- Top fitting of the swinging fuse tube in a 15 kV, 100 A overhead-line cutout. It carries current from the tube's cap to a sprung contact and gives the line worker's stick a grip.
- Datum: tube's top face, on its axis. "Out" is away from the insulator.
- Tube: glass-epoxy, 29 mm outside, threaded M28 × 1.5 from 3.5 to 13.5 mm down. Blind 4 mm hole on the insulator side, 19 mm down.
- Cap: M12 × 1.5, 15 mm head, shoulder 8.5 mm up, tightened from above. Arc gas pushes it upward.
- Contact: downward-facing notch, 18 mm wide, 3 mm root radius. It presses down with 150 N, 11.5 mm out and 20.5 mm up. Play allows 9 mm of sideways offset.
- Stick: prong up to 20 mm thick, crosswise, 43 mm out and 8.5 mm down. It pulls outward with up to 230 N.
- Decades outdoors; 20,000 a year.

Tube, cap, contact and stick all meet here, so I make one investment casting in aluminium bronze. With a ring reaching 60 mm out, cutting it from bar would turn most of the metal into chips. The bores are machined from the solid and the part is silvered for its current joints.

- **Tube:** the M28 thread takes the gas thrust. Epoxy and a 4 mm pin stop it unscrewing.
- **Cap:** the 10.5 mm roof leaves 8.5 mm of M12 thread under a 2 mm recess.
- **Contact prong:** 7 × 14 mm carries 100 / 98 = 1.0 A/mm². Its 3.5 mm radius exceeds the notch's root, so it bears on the flanks. Fully offset, (18 + 14) / 2 − 9 = 7 mm still overlaps.
- **Ring:** 24 mm inside leaves 2 mm all round the thickest stick prong. In the 5 mm wire, 230 × 14.5 / π = 1,060 Nmm on 12.3 mm³ gives 86 MPa.

A second prong, with a 3 mm cross hole, stands on the cap's other side.

CAD program (FreeCAD, mm):

```python
"""Upper ferrule, upright: the tube's top face is at z = 230, and +x points out."""

import math
import FreeCAD as App
import Part
from FreeCAD import Vector

FERRULE_BORE = 29.1
TUBE_TOP = 230
TUBE_THREAD = 28
TUBE_NECK = 214
FERRULE_R = 17.5
COLLAR_R = 18.5
UPPER_FOOT, UPPER_TOP, UPPER_PIN_Z, KNOB_Z, PIN_SEAT = 207, 240.5, 211, 235, 19
CAP_SEAT = 238.5
CAP_D = 15
CAP_THREAD = 12
PRONG_X, PRONG_R, PRONG_Z, PRONG_W = 11.5, 3.5, 250.5, 14
INNER_PRONG = [(-5, UPPER_TOP), (-5, 253, 6), (-17.5, 253, 4), (-17.5, 244.5, 3), (-13, 244.5), (-13, UPPER_TOP)]
RING, RING_R, RING_WIRE, RING_WEB = (43, 221.5), 14.5, 5, 5.6
FRONT = Vector(0, -1, 0)
LEFT = Vector(-1, 0, 0)
UP = Vector(0, 0, 1)
DOWN = Vector(0, 0, -1)
RUN_OUT = 1.6  # pitches drilled past a thread
FINE = 1.5  # pitch of the cap and of the tube


def profile(*corners):
    """A face through corners (x, z), or (x, z, radius)."""
    points = [Vector(c[0], 0, c[1]) for c in corners]
    turns = []
    for i, (p, corner) in enumerate(zip(points, corners)):
        if len(corner) == 2:
            turns.append([p])
            continue
        radius = corner[2]
        u = (points[i - 1] - p).normalize()
        v = (points[(i + 1) % len(points)] - p).normalize()
        half = u.getAngle(v) / 2
        reach = radius / math.tan(half)
        middle = p + (u + v).normalize() * (radius / math.sin(half) - radius)
        turns.append([p + u * reach, middle, p + v * reach])
    edges = []
    for i, turn in enumerate(turns):
        edges.append(Part.LineSegment(turns[i - 1][-1], turn[0]).toShape())
        if len(turn) == 3:
            edges.append(Part.Arc(*turn).toShape())
    return Part.Face(Part.Wire(edges))


def across(face, width):
    """Extrudes a side profile evenly about the middle plane."""
    return face.translated(Vector(0, -width / 2, 0)).extrude(Vector(0, width, 0))


def boss(point, d, width):
    return Part.makeCylinder(d / 2, width, Vector(point[0], -width / 2, point[1]), Vector(0, 1, 0))


def plug(point, side, d, depth):
    """A cylinder that starts at point and runs inwards from the side it faces."""
    return Part.makeCylinder(d / 2, depth, point, side * -1)


def add(body, shapes):
    for shape in shapes:
        body = body.fuse(shape).removeSplitter()
    return body


def drill(body, holes):
    """Each hole is (point, side, diameter, depth) or, if tapped, (point, side, diameter, depth, pitch); it runs inwards from the side."""
    for point, side, d, depth, *pitch in holes:
        body = body.cut(plug(point, side, d, depth))
        if pitch:
            body = body.cut(plug(point, side, d - pitch[0], depth + RUN_OUT * pitch[0]))
    return body.removeSplitter()


def through(point, d, width):
    return Vector(point[0], -width / 2, point[1]), FRONT, d, width + 1


UPPER_PIN = (Vector(-PIN_SEAT, 0, UPPER_PIN_Z), LEFT)
UPPER_FERRULE_HOLES = [(*UPPER_PIN, 4, 6)]


def make_upper_ferrule(cast=False):
    (x, z), inner, outer = RING, PRONG_X - PRONG_R, PRONG_X + PRONG_R
    ferrule = profile((0, UPPER_FOOT), (COLLAR_R, UPPER_FOOT, 1), (COLLAR_R, UPPER_FOOT + 8, 0.5), (FERRULE_R, UPPER_FOOT + 9), (FERRULE_R, UPPER_TOP - 4),
                      (COLLAR_R, UPPER_TOP - 3, 0.5), (COLLAR_R, UPPER_TOP, 1), (0, UPPER_TOP)).revolve(Vector(0, 0, 0), UP, 360)
    ferrule = add(ferrule, [
        across(profile((16, z - 8), (21, z - 5, 4), (x - RING_R + 0.9, z - 5), (x - RING_R, z), (x - RING_R + 0.9, z + 5), (21, z + 5, 4), (16, z + 8)), RING_WEB),
        across(profile((14, z - 6), (20.5, z - 4, 1), (20.5, z + 4, 1), (14, z + 6)), 10),
        boss((24, z), 4, RING_WEB + 2),
        Part.makeTorus(RING_R, RING_WIRE / 2, Vector(x, 0, z), FRONT),
        across(profile((inner, UPPER_TOP), (outer, UPPER_TOP), (outer, 243.5), (18, 243.5, 1), (18, 247.5, 1), (outer, 247.5), (outer, PRONG_Z), (inner, PRONG_Z)), PRONG_W),
        boss((PRONG_X, PRONG_Z), 2 * PRONG_R, PRONG_W),  # this prong is the moving contact
        across(profile(*INNER_PRONG), PRONG_W),
        boss((-12.5, 248.8), 6.5, PRONG_W + 2),
    ])
    ferrule = drill(ferrule, [through((-12.5, 248.8), 3, PRONG_W + 2), (Vector(0, 0, 260), UP, CAP_D + 0.6, 260 - UPPER_TOP)])
    ferrule = add(ferrule, [
        plug(*UPPER_PIN, 7, 5),
        plug(Vector(-PIN_SEAT - 2, 0, KNOB_Z), LEFT, 6, 5),
        plug(Vector(0, -COLLAR_R, KNOB_Z - 1), FRONT, 3, 5),
    ])
    if not cast:
        foot, top = (Vector(0, 0, UPPER_FOOT), DOWN), (Vector(0, 0, UPPER_TOP), UP)
        ferrule = drill(ferrule, [
            (*foot, FERRULE_BORE, TUBE_NECK + 0.5 - UPPER_FOOT), (*foot, TUBE_THREAD, TUBE_TOP - RUN_OUT * FINE - UPPER_FOOT, FINE),
            (*top, CAP_D + 0.5, UPPER_TOP - CAP_SEAT), (*top, CAP_THREAD, UPPER_TOP - TUBE_TOP), *UPPER_FERRULE_HOLES])
    return ferrule


result = make_upper_ferrule()
Part.show(result)
```
